A driverless sweeper needs a sill on its left flank, to close the joint between the upper panels and a removable lower panel. Positions in mm: x from the middle, y rearward, z up.

- The body's surface is upright. In plan it is a cubic curve with control points (430, −10), (446, 206), (450, 490), (450, 690), then straight to y 1375. Ahead of y −10 it curves on into the nose; the front panel ends at y −40.
- A door and a side panel lie outside the sill, down to z 500. Their inner faces are 3 mm under the surface. The door must shut freely; the side panel is bonded to the sill.
- Round the wheel, the side panel has an opening of radius 257 about y 1000, z 460. A wheel cover on the lower panel lies in front of it.
- The lower panel covers everything behind y 330 and below z 497. It is flat, with its inner face at x 447, and the space behind it is open below.
- Bracket pads stand 6.3 mm under the surface at y 40, 340, 900 and 1210, up to z 539.
- Ahead of y 330 it closes the flank down to z 362.
- A 12 mm lamp sits at y 1000, z 520.
- Rain, road dirt; 200 a year.

Between the door's inner face and the bracket pads there is 3.3 mm. I make the wall 2.75 mm, which leaves 0.35 mm for the door to shut over it and for adhesive behind the side panel, and 0.2 mm for adhesive on the pads.

ABS sheet, vacuum formed, takes the curve into the nose without costly tooling at 200 a year. A router then trims the outline, and the part is painted.

Seen from the side it is an L. The front part runs from z 540 down to 362. Behind y 348 only a strip remains, from z 540 to 482. So the sill laps 40 mm behind the door and side panel, 15 mm behind the lower panel's top edge and 18 mm behind its front edge. It lies bare in the side panel's opening, behind the wheel cover, and below the door ahead of y 330, where it is itself the outside of the flank. The lower panel is flat and the sill is curved, so at the panel's front edge they stand nearly 5 mm apart; dirt that gets in there drops out below. These laps hide the scatter of formed and trimmed edges. The inner corner of the L has a 30 mm radius, so that it doesn't start a crack. One 12 mm hole takes the lamp.

The part in FreeCAD (millimetres):

```python
"""Left skirt."""

import math
import FreeCAD as App
import Part
from FreeCAD import Vector

WHEELBASE = 1000
WALL = 3
BOND = 0.2
INNER = (WALL + BOND / 2, 2 * WALL + BOND / 2)
SILL_LAYER = (WALL + 0.35, INNER[1])  # the sill is drawn thinner, so that the door shuts over it
WAIST, LEAN_HEIGHT = 500, 660  # the hull is upright below its waist, and leans in above it
NOSE_Y, NOSE_LEAN, NOSE_DEPTH = -230, 44, 220
SHOULDER_X, SHOULDER_LEAN = 430, 67
FLANK_X, FLANK_LEAN, FLANK_Y = 450, 24, 690  # behind FLANK_Y the flank is curved one way only
LAP_SEAM = -40
TAIL_SEAM = 1375
FACE_Y = 1440
SILL_TOP = 540
VALANCE_LOW = 362
LAP = 18
SKIRT_FRONT = 330
X = Vector(1, 0, 0)


def bezier(points, t):
    return sum((Vector(*p) * (math.comb(3, k) * t**k * (1 - t) ** (3 - k)) for k, p in enumerate(points)), Vector())


def hull(s, z):
    """The hull at height z. s runs from 0 at the middle of the nose over 1 at the shoulder and 2 at the flank to 3 at the tail."""
    lean = (max(z - WAIST, 0) / LEAN_HEIGHT) ** 2
    nose, shoulder, flank = NOSE_Y + NOSE_LEAN * lean, SHOULDER_X - SHOULDER_LEAN * lean, FLANK_X - FLANK_LEAN * lean
    if s <= 1:
        p = bezier([(0, nose), (0.66 * shoulder, nose), (shoulder - 14, nose + 31), (shoulder, nose + NOSE_DEPTH)], s)
    elif s <= 2:
        p = bezier([(shoulder, nose + NOSE_DEPTH), (shoulder + 16, nose + NOSE_DEPTH + 216), (flank, FLANK_Y - 200), (flank, FLANK_Y)], s - 1)
    else:
        p = Vector(flank, FLANK_Y + (s - 2) * (FACE_Y - FLANK_Y), 0)
    return Vector(p.x, p.y, z)


def hull_normal(s, z):
    return (hull(s + 0.001, z) - hull(s - 0.001, z)).cross(hull(s, z + 0.1) - hull(s, z - 0.1)).normalize()


def beneath(s, z, depth):
    """The point at height z that lies depth under the hull's surface."""
    n = hull_normal(s, z)
    return hull(s, z) - Vector(n.x, n.y, 0) * (depth / (1 - n.z**2))


def steps(a, b, count):
    return [a + (b - a) * k / count for k in range(count + 1)]


def hull_curve(span, z, depth):
    points = [beneath(s, z, depth) for s in steps(*span, 28)]
    curve = Part.BSplineCurve()
    curve.interpolate(Points=points, Parameters=[float(k) for k in range(len(points))])
    return curve


def layer(span, levels, depths):
    """A wall between two depths under the hull, lofted through level sections."""
    sections = []
    for z in levels:
        a, b = (hull_curve(span, z, depth) for depth in depths)
        sections.append(Part.Wire([
            a.toShape(),
            Part.makeLine(a.EndPoint, b.EndPoint),
            b.toShape(),
            Part.makeLine(b.StartPoint, a.StartPoint),
        ]))
    return Part.makeLoft(sections, True, False, False, 8)


SIDE_SPAN = (0.74, 3.0)


def sill_edge(x):
    """The skirt's outline seen from the side, as a face at x."""
    front, back, step = LAP_SEAM + 1, SKIRT_FRONT + LAP, WAIST - LAP
    r, R = 3, 30
    c = math.sqrt(0.5)

    def at(y, z):
        return Vector(x, y, z)

    return Part.Face(Part.Wire([
        Part.makeLine(at(front, SILL_TOP), at(front, VALANCE_LOW)),
        Part.makeLine(at(front, VALANCE_LOW), at(back - r, VALANCE_LOW)),
        Part.Arc(
            at(back - r, VALANCE_LOW),
            at(back - r + r * c, VALANCE_LOW + r - r * c),
            at(back, VALANCE_LOW + r),
        ).toShape(),
        Part.makeLine(at(back, VALANCE_LOW + r), at(back, step - R)),
        Part.Arc(
            at(back, step - R),
            at(back + R - R * c, step - R + R * c),
            at(back + R, step),
        ).toShape(),
        Part.makeLine(at(back + R, step), at(TAIL_SEAM, step)),
        Part.makeLine(at(TAIL_SEAM, step), at(TAIL_SEAM, SILL_TOP)),
        Part.makeLine(at(TAIL_SEAM, SILL_TOP), at(front, SILL_TOP)),
    ]))


def make_left_skirt():
    wall = layer(SIDE_SPAN, steps(VALANCE_LOW - 15, SILL_TOP + 15, 7), SILL_LAYER)
    panel = wall.common(sill_edge(250).extrude(X * 250))
    hole = Part.makeCylinder(12 / 2, 15, Vector(FLANK_X - 15, WHEELBASE, SILL_TOP - 20), X)  # for the lamp
    return panel.cut(hole)


result = make_left_skirt()
Part.show(result)
```
